This head links one handle tube of a bolt cutter to its jaw and to the other handle.

Datum: the tool's middle line is y = 0, x = 0 is level with the tail bolt, and x runs toward the grips.
- Jaw tail, 14 mm thick, on a 9.96 mm pin at (0, 37).
- The other handle's tongue, 14 mm thick and 12 mm in radius, turns between two supports at (5.5, 6). Its pin has journals of 12.46 mm in the upper support and 8.46 mm in the lower. Between them the tongue's journal, 10.46 mm, lies 0.6 mm off their axis: the pin is an eccentric, and turning it by flats sets how the cutting edges meet.
- The pin's 14 mm hexagon head sits 0.6 mm above the upper face. It must be held from turning by a flat facing 55° from x, yet be free when lifted.
- Tube: outside 23 mm, bore 20.5 mm at the mouth, narrowing 1:20 over 70 mm. The mouth is at (97.5, 40), splayed 4.3°. It is staked inward 52 mm from the mouth.
- A stop on the other handle lands at (77.5, 15). Its steel core touches after 2° more travel, with up to 9 kN.
- Loads: 21 kN at each pin; 1,100 N across the tube, 483 mm from its mouth.
- 10,000 a year, outdoors.

The push on the tube gives 1,100 N × 483 mm = 530 N·m at its mouth. On a 20.5 mm spigot that is about 620 N/mm², and more at the root. So the head is forged in 42CrMo4, its arm and spigot root are induction hardened to 48 HRC, and the root has a 4 mm radius.

The spigot is a 1:20 taper, 68 mm long and 0.04 mm over the bore, so it holds by itself. A round groove at 52 mm takes the staking.

One open slot of 14.4 mm takes both the jaw tail and the tongue, and a side cutter can mill it. It leaves two 5.3 mm cheeks in the 25 mm thick head. Between the bosses and the spigot the forging thins to a 13 mm web inside a rim, with a 10 mm thick groove between them.

A small forged lug, milled 7.25 mm from the pin's axis, bears on the hexagon's flat. It is 4 mm high, so the head can be lifted over it. The stop lug's nose is milled at 2°, so it lands flat on the steel core.

The part in CadQuery (millimetres):

```python
"""Fork head."""

import math
import cadquery as cq

TAIL = (0, 37)
CENTRE = (5.5, 6)
LOCK_ANGLE = 55  # from the centre bolt to its lock lug
JAW_T = 14
JAW_DRAFT = 7
HEAD_T, WEB_T, GROOVE_T = 25, 13, 10
SLOT_W = JAW_T + 0.4
HEAD_DRAFT, HEAD_ROUND = 5, 1.5
RECESS_DRAFT, RECESS_ROUND, RIM_ROUND = 10, 3, 0.5
SEAM, SPLAY = (97.5, 40), 4.3  # where the tube starts, and its angle
TUBE_AXIS = cq.Location((*SEAM, 0), (0, 0, 1), SPLAY)
COLLAR_D, COLLAR_L = 22, 8
FLARE_D, FLARE_L = 34, 72  # the round collar grows into the flat boss
BOSS_R = 12  # of the fork's cheeks
BACK = [(23, 18.5, 4), (24, 33, 4), (84, 37, 4), (89, 27, 4), (102, 28, 0), (100, 51.5, 0), (23, 44.5, 150),
        (-13, 46, 11), (-13, 27, 9)]  # rim, collar and tail boss, alike on both heads
BOSS_FRONT, BOSS_BACK, BOSS_END = CENTRE[0] - BOSS_R, CENTRE[0] + BOSS_R, CENTRE[1] - BOSS_R
FORK_PLATE = [*BACK, (-2, 18, 8), (BOSS_FRONT, 8.5, 10), (BOSS_FRONT, BOSS_END, BOSS_R), (BOSS_BACK, BOSS_END, BOSS_R), (BOSS_BACK, 10, 10)]
RECESS = [(28, 14, 0), (84, 14, 0), (84, 25, 4), (93, 31, 3.5), (91, 45.5, 5), (19.5, 40, 6), (19.5, 24.5, 14)]
WEB = [(94, 29, 4), (89.5, 41.5, 3), (14, 36, 0), (14, 12.5, 0), (32, 26.5, 25)]
STOP_X, STOP_Y, STOP_W = 77.5, 15, 11  # where the stop lug meets the buffer
OVERTRAVEL = 2  # degrees that the buffer, an open sleeve, gives until the lug lands flat on the peg inside it
STOP_FACE, STOP_STOCK = cq.Location((STOP_X, STOP_Y, 0), (0, 0, 1), OVERTRAVEL), 1  # forged, the lug's nose is too rough for a stop, so it is milled flat
FORK_WEB = [*WEB, (66.5, 28, 6), (74.5, STOP_Y - STOP_STOCK, 4), (80.5, STOP_Y - STOP_STOCK, 4), (85, 26, 8)]
FORK_SLOT = [(10.5, 50), (10.5, 20), (24, 10)]  # its floor
LOCK_W, LOCK_AT = 7, 10  # the lug that bears on a flat of the eccentric's head
LOCK_H, LOCK_PLAY = 4, 0.25
SEAT_D, TAPER, SPIGOT_L = 20.5, 1 / 20, 68
SPIGOT_TIGHT = 0.04  # pressed on with 40 kN, so that the scatter of both cones only shifts the seam, by up to 1 mm
SPIGOT_R = (SEAT_D + SPIGOT_TIGHT) / 2  # at the seam
SPIGOT_ROOT, ROOT_AT, SPIGOT_CHAMFER = 4, -2, 1  # the root is a radius that runs out of the collar
DIMPLE_AT, DIMPLE_D, DIMPLE_H = 52, 6, 1.2  # a ball punch stakes the tube from behind into a groove of the spigot
SMALL_AF = 14
TAIL_HOLE = 10
UPPER_HOLE = 12.5
LOWER_HOLE = 8.5
LOCK_SEAT = cq.Location((*CENTRE, HEAD_T / 2), (0, 0, 1), LOCK_ANGLE)


def outline(corners, inset=0):
    """A wire through counterclockwise corners (x, y, radius), moved inwards by inset."""
    points = [cq.Vector(x, y) for x, y, _ in corners]
    arcs = []
    for i, (_, _, radius) in enumerate(corners):
        at = points[i]
        a = (at - points[i - 1]).normalized()
        b = (points[(i + 1) % len(points)] - at).normalized()
        at = at + cq.Vector(-a.y - b.y, a.x + b.x) * (inset / (1 + a.dot(b)))
        if radius:
            radius += -inset if a.cross(b).z > 0 else inset
        half = a.getAngle(b) / 2
        reach = radius * math.tan(half)
        middle = at + (b - a).normalized() * (radius / math.cos(half) - radius)
        arcs.append((at - a * reach, middle, at + b * reach))
    edges = []
    for i, (start, middle, end) in enumerate(arcs):
        last = arcs[i - 1][2]
        if (start - last).Length > 1e-6:
            edges.append(cq.Edge.makeLine(last, start))
        if (end - start).Length > 1e-6:
            edges.append(cq.Edge.makeThreePointArc(start, middle, end))
    return cq.Wire.assembleEdges(edges)


def drafted(corners, height, angle):
    """A block on the XY plane whose walls lean inwards by angle."""
    top = outline(corners, height * math.tan(math.radians(angle))).translate(cq.Vector(0, 0, height))
    return cq.Workplane(obj=cq.Solid.makeLoft([outline(corners), top], True))


def raised(corners, height, angle, radius):
    """A forged rise on a face of the XY plane: drafted walls and a rounded top edge."""
    return drafted(corners, height, angle).faces(">Z").edges().fillet(radius)


def sunk(corners, depth, angle, radius):
    """What a die sinks down to a floor on the XY plane: drafted walls and a rounded floor edge."""
    return drafted(corners, depth, -angle).faces("<Z").edges().fillet(radius)


def turned(points):
    """A solid of revolution from points (x, r) about X."""
    return cq.Workplane("XZ").polyline(points).close().revolve(360, (0, 0, 0), (1, 0, 0))


def head_forging(plate, web):
    """What both handle heads share: bosses, a rim that rounds into the collar, a groove and a sunk web."""
    flare = [(-FLARE_L, FLARE_D / 2), (-COLLAR_L, COLLAR_D / 2), (COLLAR_L, COLLAR_D / 2), (COLLAR_L, FLARE_D), (-FLARE_L, FLARE_D)]
    recess = sunk(RECESS, HEAD_T / 2, RECESS_DRAFT, RECESS_ROUND).translate((0, 0, GROOVE_T / 2))

    def on_rim(edge):
        middle = cq.Vertex.makeVertex(*edge.positionAt(0.5).toTuple())
        return edge.BoundingBox().zmin > GROOVE_T / 2 + RECESS_ROUND and recess.val().distance(middle) < 1e-3

    return (
        raised(plate, HEAD_T / 2, HEAD_DRAFT, HEAD_ROUND)
        .cut(turned(flare).val().moved(TUBE_AXIS))
        .cut(recess)
        .edges().filter(on_rim).fillet(RIM_ROUND)
        .union(raised(web, WEB_T / 2, HEAD_DRAFT, HEAD_ROUND))
        .mirror("XY", union=True)
    )


def fork_forging():
    w = LOCK_W / 2
    lock = raised([(-w, -w, 1.5), (w, -w, 1.5), (w, w, 1.5), (-w, w, 1.5)], LOCK_H, JAW_DRAFT, 1)
    return head_forging(FORK_PLATE, FORK_WEB).union(lock.translate((LOCK_AT, 0, 0)).val().moved(LOCK_SEAT))


def spigot_r(x):
    return SPIGOT_R - TAPER * x / 2


def machined_head(forging, slot):
    """Turns the spigot, cuts the fork and bores the tail bolt's hole."""
    root, tip, c = spigot_r(ROOT_AT), spigot_r(SPIGOT_L), SPIGOT_CHAMFER
    profile = outline([(ROOT_AT, root, SPIGOT_ROOT), (COLLAR_L, spigot_r(COLLAR_L), 0), (COLLAR_L, root + 2, 0), (ROOT_AT - 2, root + 2, 0)])
    chips = (
        cq.Workplane("XZ")
        .add(profile.rotate(cq.Vector(0, 0, 0), cq.Vector(1, 0, 0), 90))
        .toPending()
        .revolve(360, (0, 0, 0), (1, 0, 0))
    )
    dimple = (
        cq.Workplane("XZ")
        .moveTo(DIMPLE_AT, spigot_r(DIMPLE_AT) - DIMPLE_H + DIMPLE_D / 2)
        .circle(DIMPLE_D / 2)
        .revolve(360, (0, 0, 0), (1, 0, 0))
    )
    spigot = turned([(0, 0), (SPIGOT_L, 0), (SPIGOT_L, tip - c), (SPIGOT_L - c, spigot_r(SPIGOT_L - c)), (0, SPIGOT_R)]).cut(dimple)
    return (
        forging
        .cut(chips.val().moved(TUBE_AXIS))
        .union(spigot.val().moved(TUBE_AXIS))
        .cut(cq.Workplane().polyline(slot).close().extrude(SLOT_W / 2, both=True))
        .cut(cq.Workplane().moveTo(*TAIL).circle(TAIL_HOLE / 2).extrude(HEAD_T, both=True))
    )


slot = [*FORK_SLOT, (FORK_SLOT[-1][0], -HEAD_T), (-HEAD_T, -HEAD_T), (-HEAD_T, FORK_SLOT[0][1])]
lock_flat = cq.Workplane().box(SMALL_AF + 2 * LOCK_PLAY, 2 * LOCK_W, 2 * LOCK_H, centered=(True, True, False))
stop_flat = cq.Workplane().box(STOP_W, STOP_W, HEAD_T).translate((0, -STOP_W / 2, 0))

result = (
    machined_head(fork_forging(), slot)
    .cut(lock_flat.val().moved(LOCK_SEAT))
    .cut(stop_flat.val().moved(STOP_FACE))
    .cut(cq.Workplane().moveTo(*CENTRE).circle(LOWER_HOLE / 2).extrude(HEAD_T, both=True))
    .cut(cq.Workplane().moveTo(*CENTRE).circle(UPPER_HOLE / 2).extrude(HEAD_T))
)
```
